Please design the spout of a stovetop kettle. Measure from the outer face of its seat, on the spout's axis, which rises 33.5 degrees. The seat is a flat on the kettle's 0.6 mm stainless shell, 42 mm across, with a 36.6 mm hole. The spout goes in from inside and must be watertight there for life.

Its mouth is 42.5 mm out. A flat whistle disc closes it metal on metal, touching anywhere between 24 and 30 mm across. The cap's lip, 30.9 mm inside, hangs 0.8 mm past the mouth.

On top sits a hinge bracket with a flat floor, 13.2 mm from the axis, from 2.5 to 17 mm behind the mouth. Through it the spout takes a 15 N thumb push, 55 mm from the axis. Boiling water and steam pass inside. We need 100,000 a year.

A tube with a flange can be drawn in one piece, so the only joint to seal is the one to the shell. I use 0.6 mm 304, which resists hot water and matches the shell for welding. The 41 mm flange lies flat under the seat, and its edge takes a circular laser weld from inside. A 36 mm collar, 3.5 mm high, fills the hole with 0.3 mm of room all round and centres the spout.

The tube is 28 mm outside, which puts its rim within the disc's flat and clear of the cap's lip. For the bracket, the top is pressed in by 0.8 mm over the last 19 mm, with a ramp behind. That gives a flat 9.3 mm wide and still leaves 26 mm of bore. The closed end of the drawn cup is parted off and the rim ground level, because the disc has no gasket. The thumb's load puts only about 3 MPa of bending stress in the tube.

The part in OpenSCAD (millimetres):

```openscad
// Spout.

$fn = 96;

SHELL_T = 0.6;
SPOUT_D = 28;
SPOUT_L = 42.5;
COLLAR_D = 36;
COLLAR_H = 3.5;
SPOUT_T = 0.6;
SPOUT_FLANGE_D = 41;
// seat of the hinge bracket
FLAT_DEPTH = 0.8;
FLAT_L = 19;
FLAT_RAMP = 3;
BEND_R = 1.5;  // middle line of the sheet, at both ends of the collar's top

eps = 0.01;
half = SPOUT_T / 2;

// Points of a quarter arc about c, from angle a to angle b.
function arc(c, radius, a, b) =
    let (n = $fn / 4)
    [for (i = [0 : n]) let (t = a + (b - a) * i / n) c + radius * [cos(t), sin(t)]];

// The tube, the collar that stands out through the shell's hole, and the flange that lies under its flat seat.
module round_wall() {
    r = SPOUT_D / 2 - half;
    collar = COLLAR_D / 2 - half;
    top = COLLAR_H - half;
    inside = -SHELL_T - half;
    tight = BEND_R - half;
    wide = BEND_R + half;
    flange_tight = SPOUT_T - half;
    flange_wide = SPOUT_T + half;

    // centres of the bends
    tube_bend = [r + BEND_R, top + BEND_R];
    collar_bend = [collar - BEND_R, top - BEND_R];
    flange_bend = [collar + SPOUT_T, inside + SPOUT_T];

    rotate_extrude()
        polygon(concat(
            // outer side, from the spout's end down to the flange
            [[r + half, SPOUT_L]],
            arc(tube_bend, tight, 180, 270),
            arc(collar_bend, wide, 90, 0),
            arc(flange_bend, flange_tight, 180, 270),
            [[SPOUT_FLANGE_D / 2, inside + half]],
            // inner side, back up
            [[SPOUT_FLANGE_D / 2, inside - half]],
            arc(flange_bend, flange_wide, 270, 180),
            arc(collar_bend, tight, 0, 90),
            arc(tube_bend, wide, 270, 180),
            [[r - half, SPOUT_L]]
        ));
}

// What lies outside the flat on top of the spout, from its ramp to end.
module beyond_flat(inset, end = SPOUT_L) {
    x = SPOUT_D / 2 - FLAT_DEPTH - inset;
    z = SPOUT_L - FLAT_L;
    rotate([90, 0, 0])
        linear_extrude(SPOUT_D, center = true)
            polygon([
                [x, end],
                [x, z],
                [x + 2 * FLAT_DEPTH, z - 2 * FLAT_RAMP],
                [x + 2 * FLAT_DEPTH, end]
            ]);
}

difference() {
    union() {
        round_wall();
        // sheet behind the flat, ending in the middle of the tube's wall
        intersection() {
            cylinder(h = SPOUT_L, r = SPOUT_D / 2 - half);
            beyond_flat(SPOUT_T);
        }
    }
    beyond_flat(0, SPOUT_L + eps);
}
```
